We need the body of a fog nozzle, 400 a year. It brings 45 l/min of air at 2.5 bar and 15 ml/min of 7.5% peroxide to the front, apart from each other.

Datum: the rear face of the plastic hub it is mounted in, z forward. The hub is 4 mm thick with a Ø16.4 hole, and a 3 mm M16 × 1 nut clamps it. Behind the hub a key, 10 wide and 2 deep, lies 9.15 from the axis.

In front, an air cap screws on by M16 × 1. It is centred by a 14.5 bore, stops on the body's end face 9.5 mm from its own back, and opens a Ø12.6 chamber there. In the middle sits a tip with a needle: pilot Ø4.47 × 4 with an O-ring, then an M4 thread that ends 9.5 behind its shoulder. Needle and cap must run true within 0.05 mm.

The air elbow is G1/8, thread 6 long. The liquid's check valve is M5, thread 4 long, 9 across flats.

Peroxide wets this body, so it is stainless 316, turned from bar and passivated.

Hub 4, nut 3, gap 0.5 and cap 9.5 mm add up to a nose 17 mm long. Threads alone don't centre to 0.05 mm. So the cap runs on a spigot of Ø14.46 and the tip in a reamed Ø4.5 seat, and both are cut in one chucking.

Liquid enters from the side and runs forward on the axis. Air enters at the back and passes it through two 3.2 mm drillings, 4.6 mm off the axis. They come out at radius 6.2, just inside the cap's chamber, and leave 0.75 mm of wall to the tip's seat. Together they have 16 mm², so they hardly throttle the air.

Behind the hub the body is Ø22 and 22 mm long. One flat, 9 mm from the axis, seats the check valve and also lies against the hub's key, so the nozzle can't turn when the cap is unscrewed.

CAD program (CadQuery, mm):

```python
"""Nozzle."""

import math
import cadquery as cq

NOZZLE_D = 22
NOZZLE_FLAT = 9
NOZZLE_L = 22
NOZZLE_EDGE = 0.8
NOSE_D = 16
NOSE_L = 17
RELIEF_D = 14.4
RELIEF_W = 2
SPIGOT_BORE = 14.5
SPIGOT_PLAY = 0.04
SPIGOT_L = 5
SPIGOT_EDGE = 0.4
SPIGOT_D = SPIGOT_BORE - SPIGOT_PLAY
NOZZLE_PORT, NOZZLE_THREAD, VALVE_DRILL, VALVE_THREAD = 9, 7.5, 6.2, 4.8
AIR_WAY_D, AIR_WAY_X, AIR_WAY_Z, LIQUID_D, LIQUID_Z, TIP_DRILL, TIP_TAP = 3.2, 4.6, -13.5, 2.5, -7.5, 12.5, 10.7
TIP_THREAD = 4
TIP_SEAT = 4.5
TIP_SEAT_L = 4.5
TIP_SEAT_DRILL = (4.4, 5)
TIP_LEAD = 0.3
TIP_BORE = (1.6, 11.5)
G18 = 9.73
G18_CORE = 8.8
SIDES = (-1, 1)


def tan(degrees):
    return math.tan(math.radians(degrees))


def drilled(d, deep):
    """A blind hole from z = 0 down, with the drill's point."""
    return (
        cq.Workplane("XZ")
        .polyline([(0, 0), (d / 2, 0), (d / 2, -deep), (0, -deep - d / 2 / tan(59))])
        .close()
        .revolve(360, (0, 0, 0), (0, 1, 0))
    )


nozzle = (
    cq.Workplane("XZ")
    .polyline([
        (0, -NOZZLE_L),
        (NOZZLE_D / 2 - NOZZLE_EDGE, -NOZZLE_L),
        (NOZZLE_D / 2, NOZZLE_EDGE - NOZZLE_L),
        (NOZZLE_D / 2, 0),
        (RELIEF_D / 2, 0),
        (RELIEF_D / 2, RELIEF_W),
        (NOSE_D / 2, RELIEF_W),
        (NOSE_D / 2, NOSE_L - SPIGOT_L - (NOSE_D - SPIGOT_D) / 2),
        (SPIGOT_D / 2, NOSE_L - SPIGOT_L),
        (SPIGOT_D / 2, NOSE_L - SPIGOT_EDGE),
        (SPIGOT_D / 2 - SPIGOT_EDGE, NOSE_L),
        (0, NOSE_L),
    ])
    .close()
    .revolve(360, (0, 0, 0), (0, 1, 0))
)

# seat and M4 for the tip
for d, deep in ((3.3, TIP_DRILL), (LIQUID_D, NOSE_L - LIQUID_Z)):
    nozzle = nozzle.cut(drilled(d, deep).translate((0, 0, NOSE_L)))
for d, deep in ((TIP_THREAD, TIP_TAP), TIP_SEAT_DRILL, (TIP_SEAT, TIP_SEAT_L)):
    nozzle = nozzle.cut(cq.Workplane("XY", origin=(0, 0, NOSE_L)).circle(d / 2).extrude(-deep))
nozzle = nozzle.faces(">Z").edges(cq.selectors.RadiusNthSelector(0)).chamfer(TIP_LEAD)

for s in SIDES:
    nozzle = nozzle.cut(drilled(AIR_WAY_D, NOSE_L - AIR_WAY_Z).translate((s * AIR_WAY_X, 0, NOSE_L)))

# G1/8 air port
nozzle = nozzle.cut(
    drilled(G18_CORE, NOZZLE_PORT).rotate((0, 0, 0), (1, 0, 0), 180).translate((0, 0, -NOZZLE_L))
).cut(cq.Workplane("XY", origin=(0, 0, -NOZZLE_L)).circle(G18 / 2).extrude(NOZZLE_THREAD))

# seat and M5 port of the check valve
nozzle = nozzle.cut(
    cq.Workplane("XY")
    .box(NOZZLE_D, NOZZLE_D, -2 * LIQUID_Z, centered=(True, False, False))
    .translate((0, NOZZLE_FLAT, 2 * LIQUID_Z))
)
for d, deep in ((4.2, VALVE_DRILL), (TIP_BORE[0], NOZZLE_FLAT - 0.5)):
    nozzle = nozzle.cut(
        drilled(d, deep).rotate((0, 0, 0), (1, 0, 0), -90).translate((0, NOZZLE_FLAT, LIQUID_Z))
    )
nozzle = nozzle.cut(
    cq.Workplane("XZ", origin=(0, NOZZLE_FLAT, LIQUID_Z)).circle(2.5).extrude(VALVE_THREAD)
)

result = nozzle
```
